This housing holds the motor that swings a robot's left arm outward by 0 to 90°, and hangs the whole arm on the shoulder. Along the roll axis, back from the output face, a 62 mm reducer ends at 28 mm (50 mm pilot, six M3 on 56). A 24 × 5 mm bearing sits at 30.5 to 35.5, a 48 mm stator at 39 to 53, a 49.5 mm end shield at 57, and a lid with three M2 screws on 55 at 78.5. The shoulder's fork has a 16.1 mm slot centred 37 mm back. It spans 23 to 43 mm below the axis, from 38 to 63.5 mm inward, with M5 bolts 44 and 57 mm inward, 33 mm down. A ball-shaped cover, 54.9 mm in inner radius, turns with the arm; with the arm level, its rim lies 21 mm below the axis on the inner side. With the arm hanging, the screw heads on the arm's bracket, under the barrel, reach up to 33 mm below the axis, as far as 31 mm inward. Peak torques are 70 N·m about the roll axis and 110 N·m about the sideways pitch axis. Yearly need: 50.

The only way out of the ball that stays open in every arm position is low on the inner side, below the cover's rim. The tongue is therefore cranked: it leaves the 62 mm barrel, drops, and ends in a foot 20 mm high, 23 to 43 mm below the axis. It is 16 mm thick, for the slot.

The neck between the two inside corners is weakest, about 17 mm across with its 6.5 mm fillets. The 110 N·m there splits into 82 of bending and 73 of twist: 113 and 81 N/mm², together about 180. 6061-T6 yields at about 240. The roll torque alone gives 70,000 / (16 × 17² / 6) = 91 N/mm², and both bendings together 204 at a corner.

Barrel and tongue are one piece, milled from a block, because a joint between them would sit at the highest stress. The bore steps down from the rear for lid, shield, stator and bearing. A 6.5 mm side hole lets the driver's lead in.

The model, in FreeCAD:

```python
"""Left roll housing. Its tongue is cranked, so that it leaves the shoulder ball below the cover's rim wherever the arm stands.
The reducer's output face is z = 0 and the housing lies behind it, at negative z; x runs inward and y down."""

import FreeCAD as App
import Part
from FreeCAD import Vector
from math import acos, atan2, cos, hypot, radians, sin, tan

PITCH = {2: 0.4, 3: 0.5}
BEARINGS = {6802: (15, 24, 5, 17.9)}  # bore, outside, width, inner ring
BOND = 0.04
BEARING_FIT = 0.01  # the interference of a bearing's seat
ROTOR_SEAT = BEARINGS[6802][1] - BEARING_FIT
D, REDUCER, RING_PCD, RING_SCREW, STATOR_D, STACK = 62, 28, 56, 3, 48, 14
BULKHEAD, WINDING, REAR_ROOM = 7.5, 3, 22.5
LID_PCD = 55
LEAD_IN = 0.3
TONGUE_T = 16
ROLL_AT, CRANK, CRANK_BOLTS = 37, (38, 63, 23, 43), ((57, 33), (44, 33))  # the tongue of the roll housing passes under the ball-shaped cover: from and to, inward and downward
UP = Vector(0, 0, 1)
DOWN = Vector(0, 0, -1)
RIGHT = Vector(-1, 0, 0)
WINDING_END = -(REDUCER + BULKHEAD + 0.5 + STACK + 2 * WINDING)
MODULE_LENGTH = REAR_ROOM - WINDING_END


def figure(*corners):
    """A flat outline. A corner (u, v, r) is rounded; a negative r chamfers it."""
    points = [Vector(c[0], c[1], 0) for c in corners]
    pieces = []
    for i, corner in enumerate(corners):
        p = points[i]
        r = corner[2] if len(corner) > 2 else 0
        back = (points[i - 1] - p).normalize()
        ahead = (points[(i + 1) % len(points)] - p).normalize()
        half = back.getAngle(ahead) / 2
        setback = r / tan(half) if r > 0 else -r
        middle = p + (back + ahead).normalize() * (r / sin(half) - r) if r > 0 else None
        pieces.append((p + back * setback, middle, p + ahead * setback))
    edges = []
    for i, (start, middle, end) in enumerate(pieces):
        if middle is not None:
            edges.append(Part.Arc(start, middle, end).toShape())
        elif start.distanceToPoint(end) > 1e-6:
            edges.append(Part.LineSegment(start, end).toShape())
        edges.append(Part.LineSegment(end, pieces[(i + 1) % len(pieces)][0]).toShape())
    return Part.Face(Part.Wire(edges))


def upright(outline, low, high):
    return outline.translated(Vector(0, 0, low)).extrude(Vector(0, 0, high - low))


def turn(*corners):
    """Revolves a half section (diameter, z) about z."""
    points = [Vector(d / 2, 0, z) for d, z in corners]
    return Part.Face(Part.makePolygon(points + points[:1])).revolve(Vector(0, 0, 0), UP, 360)


def circle_of(d, count, z=0, start=0):
    return [Vector(d / 2 * cos(radians(a)), d / 2 * sin(radians(a)), z) for a in (start + 360 * k / count for k in range(count))]


def drill(body, points, way, d, depth):
    for p in points:
        body = body.cut(Part.makeCylinder(d / 2, depth, p, way))
    return body


def tap(body, points, way, size, depth):
    """Metric threads; a blind one is drilled three pitches deeper."""
    body = drill(body, points, way, size, depth)
    core, deep = round(size - PITCH[size], 1), depth + 3 * PITCH[size]
    body = drill(body, points, way, core, deep)
    for p in points:
        body = body.cut(Part.makeCone(core / 2, 0, 0.3 * core, p + way * deep, way))
    return body


def housing_bore():
    """From the front: the reducer's pilot, the bearing seat, and the seats of stator, end shield and lid."""
    face, end, rear, seat = -REDUCER, WINDING_END, -MODULE_LENGTH, ROTOR_SEAT
    back, stack = face - BULKHEAD, face - BULKHEAD - 0.5 - WINDING
    pilot, lid, c = STATOR_D + 2.05, STATOR_D + 3, LEAD_IN
    return [(pilot + 2 * c, face), (pilot, face - c), (pilot, face - 1.5), (seat - 2.5, face - 1.5), (seat - 2.5, back + 5), (seat, back + 5), (seat, back + c), (seat + 2 * c, back),
            (STATOR_D - 3, back), (STATOR_D - 3, stack), (STATOR_D + BOND, stack), (STATOR_D + BOND, end - 1), (STATOR_D + 1.5, end - 1), (STATOR_D + 1.5, rear + 2),
            (lid, rear + 2), (lid, rear + c), (lid + 2 * c, rear)]


def bore_out(body):
    """The inside of a milled housing."""
    body = body.cut(turn((0, -REDUCER), *housing_bore(), (0, -MODULE_LENGTH)))
    return tap(body, circle_of(RING_PCD, 6, -REDUCER), DOWN, RING_SCREW, 2 * RING_SCREW + 2)


def lid_screws(z):
    return circle_of(LID_PCD, 3, z, 60)


def hinge_housing(tongue_at, outline, bolts):
    """For shoulder roll and elbow: its tongue is bolted into the fork of the link before."""
    body = Part.makeCylinder(D / 2, MODULE_LENGTH - REDUCER, Vector(0, 0, -MODULE_LENGTH))
    body = body.fuse(upright(outline, -TONGUE_T / 2 - tongue_at, TONGUE_T / 2 - tongue_at))
    body = bore_out(body)
    body = drill(body, [Vector(u, v, TONGUE_T / 2 - tongue_at) for u, v in bolts], DOWN, 5.1, TONGUE_T)
    body = drill(body, [Vector(D / 2 + 1, 0, WINDING_END - 18)], RIGHT, 6.5, 9)  # the leads
    return tap(body, lid_screws(-MODULE_LENGTH), UP, 2, 6)


side = 1


def tangent(u, v, way):
    a = atan2(v, u) + way * acos(D / 2 / hypot(u, v))
    return D / 2 * cos(a), D / 2 * sin(a)


near, far, top, low = CRANK
shank = ((0, 0), tangent(near + 10, top, -1), (near + 10, top, 6.5), (far, top, -1), (far, low, -1), (near, low), (near, low - 11, 6.5), tangent(near, low - 11, 1))
outline = figure(*((c[0], side * c[1], *c[2:]) for c in shank))
housing = hinge_housing(ROLL_AT, outline, [(u, side * v) for u, v in CRANK_BOLTS])

result = housing
Part.show(result)
```
